In the upper stage of a scissor lift, this member ties two parallel arms together and takes part of the lifting cylinder's thrust. The arms are 70 mm high tubes with 440 mm between their inner faces; the member sits on their centre line, 478 mm from their lower pivot, and two 8 mm bracket plates meet its lower side face 46 mm to the left and right of the middle, over 41 mm of height, while a small cable ring hangs under it 110 mm off the middle. At relief pressure the brackets bring in 9 kN square to the arms, or 7 kN square together with 11 kN along them; 200 are needed a year, for outdoor use.

The load comes from two directions at once, so a square tube suits it better than a flat or a channel. It is 50 × 50 × 4 mm S355, sawn to 440 mm to fit between the arms, welded in and coated with the frame.

Each bracket stands 174 mm from its arm. With the ends taken as free to turn, the combined case gives:
- square to the arms: 3.5 kN × 174 mm = 609 N m;
- along the arms: 5.5 kN × 174 mm = 957 N m.

The section modulus is about 9,800 mm³, so the rounded corner of the tube sees some 150 MPa, less than half the yield strength.

The 50 mm face covers the brackets' 41 mm and stays within the arms' 70 mm height. Square saw cuts are enough, and the tube needs no holes.

The model, in FreeCAD:

```python
"""Upper beam."""

import FreeCAD as App
import Part
from FreeCAD import Vector

INNER_ARM = (40, 70, 4)
INNER_X = 240
INNER_GAP = INNER_X - INNER_ARM[0] / 2
UPPER_BEAM = (50, 50, 4)


def rounded_bar(w, h, radius, length):
    bar = Part.makeBox(w, h, length, Vector(-w / 2, -h / 2, 0))
    corners = [e for e in bar.Edges if e.BoundBox.ZLength > length / 2]
    return bar.makeFillet(radius, corners)


def box_section(size, length):
    w, h, wall = size
    outer = rounded_bar(w, h, 1.5 * wall, length)
    inner = rounded_bar(w - 2 * wall, h - 2 * wall, 0.5 * wall, length)
    return outer.cut(inner)


size = UPPER_BEAM
length = 2 * INNER_GAP

tube = box_section(size, length)

result = tube
Part.show(result)
```
